- Carries a motor encoder's circuit board and lamp, and keeps the heat of the motor's rear bracket, about 95 °C, from the board.
- Datum: its seat on the bracket, heights to the rear; angles anticlockwise from the right, seen from the rear.
- Bracket: pilot 19.97 mm across, 1.5 mm high; 3 mm locating hole, 2 mm deep, 28 mm above the axis; three M3 threads on a 60 mm circle at 30° and every 120°.
- Turning parts: glass disc 33.2 mm across, from 11.5 to 12.5 mm; hub flange 22 mm across, from 9.5 mm.
- Board: 68 mm across, 1.6 mm thick, 3.2 mm screw holes, 2 mm locating holes at 31 mm radius, 180° and 325°. Its 0.9 mm sensor must face the disc at 1.4 mm.
- Lamp: can 4.7 mm across and 4.2 mm high on a 5.4 mm flange, at 14.5 mm radius, 0°; its wires go to the board at 27.5 mm radius.
- Room: 71 mm across.
- 20,000 a year.

The disc's rear face at 12.5 mm, the 1.4 mm gap and the 0.9 mm sensor put the board at 14.8 mm, so that is the base's height. It has to hold this height when warm. I mould it in PPS with 40% glass, which stays stiff at 95 °C and conducts far less heat than metal.

The shape is a cup with a 2.5 mm floor and a wall of 2.2 mm at the rim and 2.7 mm at the floor, which also shields the disc. Three posts inside the wall carry the board, and the M3 screws run through them into the bracket.

The lamp goes in from below and seats at 4 mm, in a tower that ends at 8.5 mm. The lens stays 0.3 mm inside it, and the hub's flange passes 1 mm above. A slot through the floor leads the wires outward.

The bore centres on the pilot with about 0.1 mm of play. One peg clocks the base on the bracket, and two smaller ones place the board.

CAD program (build123d, mm):

```python
"""Encoder base. A resin cup that keeps the bracket's heat from the board and shields the disc. The lamp goes into its tower from below."""

import math
from build123d import *

DRAFT = 1  # degrees
HOLE_BREAK = 0.3
GLUE = 0.05
BASE_PILOT_D = 20
BASE_PILOT_L = 1.5
BASE_D, BASE_WALL, BASE_FLOOR, BASE_H, BASE_PLAY = 68, 2.2, 2.5, 14.8, 0.08
POST_PCD = 60
POST_ANGLE = 30
POST_D = 7
BASE_PEG_AT, BASE_PEG_D, BOARD_PEG_AT, BOARD_PEG_D, BOARD_PEG_ANGLES = 28, 3, 31, 2, (180, 325)  # one peg clocks the base, two place the board
TRACK_R, TOWER_D, TOWER_H = 14.5, 8.4, 8.5  # the sensor is made for 512 lines at this radius
LAMP_D = 4.7
LAMP_SEAT, LAMP_RECESS, LAMP_SLOT = 4, 6, 4
BOARD_T = 1.6
BOARD_HOLE = 3.2
LAMP_PAD_R = 27.5
UP = (Align.CENTER, Align.CENTER, Align.MIN)
OUTWARD = (Align.MIN, Align.CENTER)


def polar(radius, angle):
    return radius * math.cos(math.radians(angle)), radius * math.sin(math.radians(angle))


def circle_of(pcd, count, start):
    return [polar(pcd / 2, start + 360 * k / count) for k in range(count)]


def slope(angle):
    return math.tan(math.radians(angle))


def half_section(points):
    """The section of a turned shape from (radius, z) or (radius, z, corner radius)."""
    with BuildSketch(Plane.XZ) as section:
        Polygon(*[p[:2] for p in points], align=None)
        for r, z, corner in (p for p in points if len(p) == 3):
            fillet(section.vertices().sort_by_distance((r, z, 0))[0], corner)
    return section.sketch


BOARD_PEGS = [polar(BOARD_PEG_AT, angle) for angle in BOARD_PEG_ANGLES]


def lamp_way():
    """Under the lamp's seat: room for its flange, and a slot for its tab and its wires."""
    with BuildPart() as way:
        with BuildSketch(), Locations((TRACK_R, 0)):
            Circle(LAMP_RECESS / 2)
            RectangleRounded(LAMP_PAD_R + 1.5 - TRACK_R, LAMP_SLOT, 1, align=OUTWARD)
        extrude(amount=LAMP_SEAT, taper=DRAFT)
    return way.part


def peg(diameter, high):
    with BuildPart() as part:
        Cylinder(diameter / 2, high, align=UP)
        chamfer(part.edges().sort_by(Axis.Z)[-1], HOLE_BREAK)
    return part.part


r, bore, lean = BASE_D / 2, (BASE_PILOT_D + BASE_PLAY) / 2, BASE_H * slope(DRAFT)
with BuildPart() as base:
    revolve(half_section([(bore + HOLE_BREAK, 0), (r + lean, 0), (r, BASE_H), (r - BASE_WALL, BASE_H), (r - BASE_WALL - lean, BASE_FLOOR, 1), (bore, BASE_FLOOR), (bore, HOLE_BREAK)]), Axis.Z)
    with BuildSketch(Plane.XY.offset(BASE_H)):
        with PolarLocations(POST_PCD / 2 - POST_D / 2 + 0.5, 3, POST_ANGLE):
            RectangleRounded(POST_D - 0.5, POST_D - 1, 2, align=OUTWARD)
        with Locations([Location((*p, 0), (0, 0, angle)) for p, angle in zip(BOARD_PEGS, BOARD_PEG_ANGLES)]):
            RectangleRounded(2 * BOARD_PEG_D, 1.5 * BOARD_PEG_D, 0.8)
    extrude(amount=-BASE_H + BASE_FLOOR - 1, taper=-DRAFT)
    with Locations((TRACK_R, 0, BASE_FLOOR)):
        Cone(TOWER_D / 2 + 0.1, TOWER_D / 2, TOWER_H - BASE_FLOOR, align=UP)
        Hole(LAMP_D / 2 + GLUE)
    add(lamp_way(), mode=Mode.SUBTRACT)
    with Locations(circle_of(POST_PCD, 3, POST_ANGLE)):
        Cone(BOARD_HOLE / 2 + lean, BOARD_HOLE / 2, BASE_H, align=UP, mode=Mode.SUBTRACT)
    with Locations(Plane.XY.offset(BASE_H)), Locations(BOARD_PEGS):
        add(peg(BOARD_PEG_D - BASE_PLAY, BOARD_T))
    with Locations(Location((0, BASE_PEG_AT, 0), (180, 0, 0))):
        add(peg(BASE_PEG_D - BASE_PLAY, BASE_PILOT_L))

result = base.part
```
